Welding wire leaves a spool and enters a brass guide, which has to be held in front of a steel stand. The wire is live, so the guide must be too; the stand must not be.

1. The stand is a 9.5 mm plate. An M8 × 30 screw comes through it from behind. The plate's front face is the datum.
2. The wire runs 67.5 mm in front of the datum, parallel to the plate.
3. The guide has an M12 thread that passes right through its holder, square to the screw.
4. The wire pulls with up to 50 N.
5. At least 20 mm of solid insulation must separate guide and screw.
6. Hot spatter may land on it.
7. Quantity: 400 a year, one for each robot.

If the holder itself insulates, no bushes or washers are needed. Phenolic laminate rod does that, holds a thread and chars rather than melts under spatter.

The post is 25.4 mm stock rod, faced to 80 mm and chamfered. It keeps its outside diameter, so little is cut. The M12 hole crosses it 67.5 mm from the foot, with 6.5 mm of laminate left above it.

The M8 hole in the foot is 27 mm deep, room for the 20.5 mm of screw that comes through the plate. About 33 mm of solid laminate then lie between the two holes, more than the 20 asked for.

The wire's pull bends the foot with 50 × 67.5 = 3,400 N·mm. On a section modulus of about 1,600 mm³ that is 2 MPa, which laminate carries easily. Both threads are cut in a jig.

The model, in FreeCAD:

```python
"""Guide post. Insulates the wire guide from the stand: 33 mm of laminate lie between it and the screw."""

import math
import FreeCAD as App
import Part
from FreeCAD import Vector

LEAD_IN = 0.5
PITCH = {8: 1.25}
TAP_DRILL = {8: 6.8}
POINT = math.tan(math.radians(20))  # a 140 degree drill's point, per mm of radius

SPOOL_WIDTH = 100
SPOOL_Z = 17.5
POST_D, POST_H, GUIDE_Z, GUIDE_THREAD = 25.4, 80, SPOOL_Z + SPOOL_WIDTH / 2, 12
SCREW_THREAD, SCREW_DEPTH = 8, 23  # depth: the depth that is tapped

post = Part.makeCylinder(POST_D / 2, POST_H)
post = post.makeChamfer(LEAD_IN, [e for e in post.Edges if isinstance(e.Curve, Part.Circle)])

# stand screw
core = TAP_DRILL[SCREW_THREAD] / 2
drilled = SCREW_DEPTH + math.ceil(3 * PITCH[SCREW_THREAD])
thread = Part.makeCylinder(SCREW_THREAD / 2, SCREW_DEPTH)
drill = Part.makeCylinder(core, drilled)
point = Part.makeCone(core, 0, core * POINT, Vector(0, 0, drilled))
post = post.cut(thread).cut(drill).cut(point)

# wire guide
guide = Part.makeCylinder(GUIDE_THREAD / 2, POST_D + 2, Vector(-POST_D / 2 - 1, 0, GUIDE_Z), Vector(1, 0, 0))
post = post.cut(guide)

result = post
Part.show(result)
```
